Air enters a hand-held sander through this bushing, which also holds the exhaust parts in the handle's end. Measure outward from the face of its threaded hole.

- Handle: M14 x 1, tapped 16 mm deep, with thread sealant.
- Felt silencer: 16 mm bore, from 5 to 8 mm; hold it in place.
- Deflector plate: 18.3 mm hole, from 10 to 11 mm; clamp it.
- Hose nipple: G1/4 male, sealing on the outer face.
- Strainer disc: 10.5 mm across, 0.5 mm thick, pressed in.
- Regulator knob: 12.5 mm across, 19 mm above the axis, from 12.5 to 24.5 mm. An open spanner must still reach from below.

The supply is 6.3 bar, and hoses get tugged. With one per tool, plan for 20,000 a year.

Three outside steps do the holding. A 16 mm neck passes through the felt, an 18 mm step keeps the felt on its ledge, and a 21 mm flange clamps the deflector. The hexagon beyond is 19 mm across flats with rounded corners, also 21 mm across, which leaves 2.2 mm to the knob.

To clamp, the flange must land before the neck's inner shoulder does. The threaded hole's face lies 11 mm from the deflector's outside, and a shoulder just as far from the flange may land first and let the plate rattle. So the shoulder is only 10.7 mm from the flange, which keeps it 0.3 mm clear of the hole's face.

The G1/4 thread is 16 mm deep and so reaches into the neck, where only 1.4 mm of wall is left. A parallel thread that seals on its face doesn't wedge that wall apart.

Behind the thread a 10.4 mm seat grips the strainer, and an 8 mm bore carries the air on. The M14 x 1 shank is 14.3 mm long, with a relief at its root, 12.4 mm across and 2.3 mm long, so that it screws fully home.

I turn it from free-cutting steel 11SMnPb30, which takes hose tugs and spanners well, mill the hexagon and blacken it.

CAD program (CadQuery, mm):

```python
"""Inlet bushing.

z runs outward from the shank's inner end, so the face of the handle's threaded hole is at z = 14.
Sizes named _U run along the handle, where that face is at 106.
"""

import math

import cadquery as cq

HEX_FLATS, HEX_D = 19, 21  # across the flats, and across the rounded corners and the flange
RELIEF_W = 2.3
PLENUM_U, FELT_U, FELT_T, DEFLECTOR_U, DEFLECTOR_T = 106, 111, 3, 116, 1
INLET_END_U, INLET_HEAD_U, INLET_HEX_L = 126, DEFLECTOR_U + DEFLECTOR_T, 7.5
INLET_NECK_D = 16
INLET_STEP_D = 18
INLET_THREAD = 14
INLET_SHANK = 14  # as far as the threaded hole's face
INLET_NECK_Z = INLET_SHANK + 0.3  # the neck's shoulder stays clear of that face, so that the flange clamps the deflector
INLET_RELIEF_D = 12.4
INLET_BORE = 8
HOSE_D = 13.16
HOSE_DEPTH = 16
HOSE_DRILL = 11.8
HOSE_DRILL_DEPTH = 18
SCREEN_SEAT_D = 10.4
SCREEN_DEPTH = 19
INLET_U = PLENUM_U - INLET_SHANK
INLET_L, INLET_HEAD_Z, INLET_STEP_Z = INLET_END_U - INLET_U, INLET_HEAD_U - INLET_U, FELT_U + FELT_T - INLET_U
INLET_PROFILE = [
    (INLET_THREAD / 2 - 0.8, 0),
    (INLET_THREAD / 2, 0.8),
    (INLET_THREAD / 2, INLET_NECK_Z - RELIEF_W),
    (INLET_RELIEF_D / 2, INLET_NECK_Z - RELIEF_W),
    (INLET_RELIEF_D / 2, INLET_NECK_Z),
    (INLET_NECK_D / 2, INLET_NECK_Z),
    (INLET_NECK_D / 2, INLET_STEP_Z),
    (INLET_STEP_D / 2, INLET_STEP_Z),
    (INLET_STEP_D / 2, INLET_HEAD_Z),
    (HEX_D / 2, INLET_HEAD_Z),
    (HEX_D / 2, INLET_L - 0.6),
    (HEX_FLATS / 2, INLET_L),
]


def hex_waste(z, height):
    """What is milled off to leave the hexagon."""
    r = HEX_FLATS / 2 / math.cos(math.pi / 6)
    corners = [(r * math.cos(i * math.pi / 3), r * math.sin(i * math.pi / 3)) for i in range(6)]
    return (
        cq.Workplane("XY", origin=(0, 0, z))
        .circle(HEX_D)
        .polyline(corners)
        .close()
        .extrude(height)
    )


part = (
    cq.Workplane("XZ")
    .polyline([(0, 0), *INLET_PROFILE, (0, INLET_L)])
    .close()
    .revolve(360, (0, 0, 0), (0, 1, 0))
)
for d, depth in ((HOSE_D, HOSE_DEPTH), (HOSE_DRILL, HOSE_DRILL_DEPTH), (SCREEN_SEAT_D, SCREEN_DEPTH), (INLET_BORE, None)):
    part = part.faces(">Z").workplane(origin=(0, 0, INLET_L)).hole(d, depth)

result = part.cut(hex_waste(INLET_L, -INLET_HEX_L))
```
